- Lift-off top of an underwater vehicle's flooded nose, giving access to leads and trim weights.
- Datum: hull axis at the nose's rear seam; y aft, z up.
- Side shells: 326 mm across their cheeks, but round beside the cover, 210 mm outside and 204 mm at the rear, y = -330 to -0.5. Their upper edges lie 53° above horizontal, on planes that meet 0.3 mm below the axis.
- Rear cap rim: 194 mm, from y = -18 aft, M4 threads at y = -10, 15° each side of the top.
- Face cap in front: M4 thread on top at y = -322, in a lip of 201.4 mm.
- A lifting loop, 24 mm wide and y = -196 to -56 at z = 84, narrowing upward, and a 48 mm modem at y = -118 stand up through it.
- It carries a foam block with a round back of 98 mm radius, y = -310 to -62, which lifts with about 5.5 N.
- No air may stay under it. Sea water, 20 a year.

This piece must come off upward without disturbing the loop or the modem. One opening does that: a slot 26 mm wide from y = -191 to -57, with a 50 mm circle for the modem.

It is printed in PA12 powder and painted, like any low-volume fairing whose shape may still change. It is a 74° sector with a 4 mm wall, tapering at the rear to meet the 204 mm seam, with a collar that rests on the cap's rim.

Three ribs, each 12 mm wide, reach in to 98 mm radius and give the foam its bonding faces. They also divide the roof into pockets that would trap air. Three 4 mm holes along the crown and the loop's slot let it out.

Three M4 screws hold it, two aft and one in front. Their heads sit in recesses 1.5 to 1.8 mm deep. The foam's 5.5 N is a small load for them.

The part in CadQuery (millimetres):

```python
"""Nose cover. Lifts off over loop and modem, with the foam bonded to its ribs."""

from math import cos, radians, sin, tan
import cadquery as cq

TUBE_FROM = 30
LAND_R = 97
RIM_END = 48
RIM_SCREW_AT = 40
NOSE_FROM, NOSE_TO, NOSE_R, NOSE_AFT_R, NOSE_TAPER_FROM, SHELL_WALL = -330, -0.5, 105, 102, -180, 4
NOSE_SCREWS = (-30, 30, 75)
COVER_ANGLE, COVER_RIBS, RIB_W = 53, (-300, -215, -70), 12  # top cover, from that angle on each side
COVER_VENTS = (-310, -257, -35)
VENT_D = 4
FOAM_R = 98
FACE_SCREWS, FACE_SCREW_Y = (30, 90, 150, 210, 270, 330), -322
MODEM_Y = -118
MODEM_R = 24
BEAM_TOP = 84
NOSE_LOOP_WIDTH, NOSE_LOOP_YS = 24, (-196, -160, -80, -56)  # ys: front toe, top corners, aft toe
CLEAR = {3: 3.4, 3.5: 4, 4: 4.5, 4.2: 4.7, 5: 5.5, 6: 6.6}


def radial(angle, y, r):
    """On the hull at that angle from port, z pointing outward and x aft."""
    out = cq.Vector(cos(radians(angle)), 0, sin(radians(angle)))
    return cq.Plane(out * r + cq.Vector(0, y, 0), (0, 1, 0), out)


def screw_hole(at, d, depth, head_d, reach=30):
    """Clearance hole under a head that seats at z = 0, and the room over it."""
    return (
        cq.Workplane(at)
        .circle(head_d / 2)
        .extrude(reach)
        .moveTo(0, 0)
        .circle(CLEAR[d] / 2)
        .extrude(-depth)
    )


def cover_sector():
    """What belongs to the top cover."""
    far = 2 * NOSE_R
    half = far / tan(radians(COVER_ANGLE))
    return (
        cq.Workplane("XZ", origin=(0, 10, 0))
        .polyline([(0, 0), (half, far), (-half, far)])
        .close()
        .extrude(20 - NOSE_FROM)
    )


NOSE_SEATS = [
    radial(angle, TUBE_FROM - RIM_SCREW_AT, NOSE_AFT_R - 1.5)
    for a in NOSE_SCREWS
    for angle in (a, 180 - a)
]
FACE_SEATS = [radial(a, FACE_SCREW_Y, NOSE_R - 1.5) for a in FACE_SCREWS]

toe, *_, heel = NOSE_LOOP_YS
collar, lip = TUBE_FROM - RIM_END, NOSE_R - SHELL_WALL

shell = (
    cq.Workplane("XY")
    .moveTo(NOSE_R, NOSE_TAPER_FROM)
    .bezier([(NOSE_R, NOSE_TAPER_FROM / 2), (NOSE_AFT_R, NOSE_TO)], includeCurrent=True)
    .lineTo(LAND_R + 0.2, NOSE_TO)
    .lineTo(LAND_R + 0.2, collar)
    .lineTo(NOSE_AFT_R - SHELL_WALL + 1, collar)
    .lineTo(lip, NOSE_TAPER_FROM)
    .lineTo(lip, NOSE_FROM)
    .lineTo(NOSE_R, NOSE_FROM)
    .close()
    .revolve(360, (0, 0, 0), (0, 1, 0))
)
ribs = (
    cq.Workplane("XY")
    .pushPoints([(FOAM_R + SHELL_WALL / 2, y) for y in COVER_RIBS])
    .rect(SHELL_WALL, RIB_W)
    .revolve(360, (0, 0, 0), (0, 1, 0))
)
cover = shell.union(ribs).intersect(cover_sector())

loop_slot = (
    cq.Workplane("XY", origin=(0, (toe + heel) / 2 + 2, BEAM_TOP))
    .rect(NOSE_LOOP_WIDTH + 2, heel - toe - 6)
    .extrude(30)
)
modem_hole = (
    cq.Workplane("XY", origin=(0, MODEM_Y, BEAM_TOP))
    .circle(MODEM_R + 1)
    .extrude(30)
)
cover = cover.cut(loop_slot.union(modem_hole))

for seat in NOSE_SEATS + FACE_SEATS:
    cover = cover.cut(screw_hole(seat, 4, 6, 8.6, 6))

vents = (
    cq.Workplane("XY")
    .pushPoints([(0, y) for y in COVER_VENTS])
    .circle(VENT_D / 2)
    .extrude(2 * NOSE_R)
)
result = cover.cut(vents)
```
